- One sheet of the stator stack in a water-cooled torque motor. The stack is 70 mm long; 28,000 sheets are needed a year.
- Outside: a steel frame with a 210 mm bore takes the heat and the torque, 300 N m at the peak. It can be heated to 130 °C for assembly.
- Inside: a rotor of 168.8 mm diameter with 44 magnets, each 10.4 mm wide, about 1.1 T at the gap. It turns at up to 300 rpm and may run 0.1 mm off centre.
- 24 ready-wound coils, 15° apart, enter from the bore. Each has two parallel sides 4.7 mm thick and 6.5 mm apart. They lie 87.5 to 100.5 mm from the axis, measured along the coil's middle line.
- Every coil side needs 0.2 mm of insulation and 0.05 mm of play on each flank.
- All sheets must line up when stacked, and the stack must be clocked to the frame, whose dowel hole lies midway between two coils.

Twenty-two pole pairs at 5 turns a second give only 110 Hz, so 0.5 mm M400-50A is thin enough. At 28,000 a year a compound die pays, and it cuts bore, slots and rim true to each other in one stroke.

The coils arrive wound, so the slots are open and parallel. Their width is 4.7 + 2 × 0.2 + 2 × 0.05 = 5.2 mm, which leaves a 6 mm tooth inside each coil. The slot floor lies at 101 mm. Behind it about 3.7 mm of iron carries half a magnet's flux: 5.2 × 1.1 / 3.7 = 1.5 T, close to the knee of the steel.

The 170 mm bore leaves a 0.6 mm gap, enough for 0.1 mm of eccentricity. The rim is 210.09 mm, for a shrink fit; the frame opens by about 0.28 mm when heated. A 2.5 mm hole for the jig's pin sits in an unwound tooth, clear of the coils.

The part in CadQuery (millimetres):

```python
"""Lamination."""

import math
import cadquery as cq

BOTTOM = 180  # angle of the stacking hole


def evenly(count, first=0):
    return [first + 360 * k / count for k in range(count)]


def polar(r, angle):
    return (r * math.cos(math.radians(angle)), r * math.sin(math.radians(angle)))


STACK_D = 210
STACK_BORE = 170
STACK_SHRINK = 0.09
SHEET_T = 0.5
STACKING_HOLE_D, STACKING_HOLE_R = 2.5, 98.5  # in a bare tooth: the jig's pin clocks the sheets, and the stack to the frame's dowel hole
COILS, TOOTH_W, SLOT_W, SLOT_FLOOR, SLOT_CORNER = 24, 6, 5.2, 101, 0.5  # 48 open slots, a coil on every second tooth
SLOT_OFFSET = (TOOTH_W + SLOT_W) / 2
SLOT_L = SLOT_FLOOR - STACK_BORE / 2 + 2
GAP_ANGLE = -30
COIL_ANGLES = evenly(COILS, GAP_ANGLE + 180 / COILS)  # in pairs, of the phases U, W, V in turn


sheet = (
    cq.Workplane("XY")
    .circle((STACK_D + STACK_SHRINK) / 2)
    .circle(STACK_BORE / 2)
    .pushPoints([polar(STACKING_HOLE_R, BOTTOM)])
    .circle(STACKING_HOLE_D / 2)
    .extrude(SHEET_T)
)

# the two slots beside a coil's tooth, which runs out along x
slot_pair = (
    cq.Workplane("XY")
    .pushPoints([(SLOT_FLOOR - SLOT_L / 2, side * SLOT_OFFSET) for side in (-1, 1)])
    .rect(SLOT_L, SLOT_W)
    .extrude(SHEET_T)
    .edges("|Z")
    .fillet(SLOT_CORNER)
)
for a in COIL_ANGLES:
    sheet = sheet.cut(slot_pair.rotate((0, 0, 0), (0, 0, 1), a))

result = sheet
```
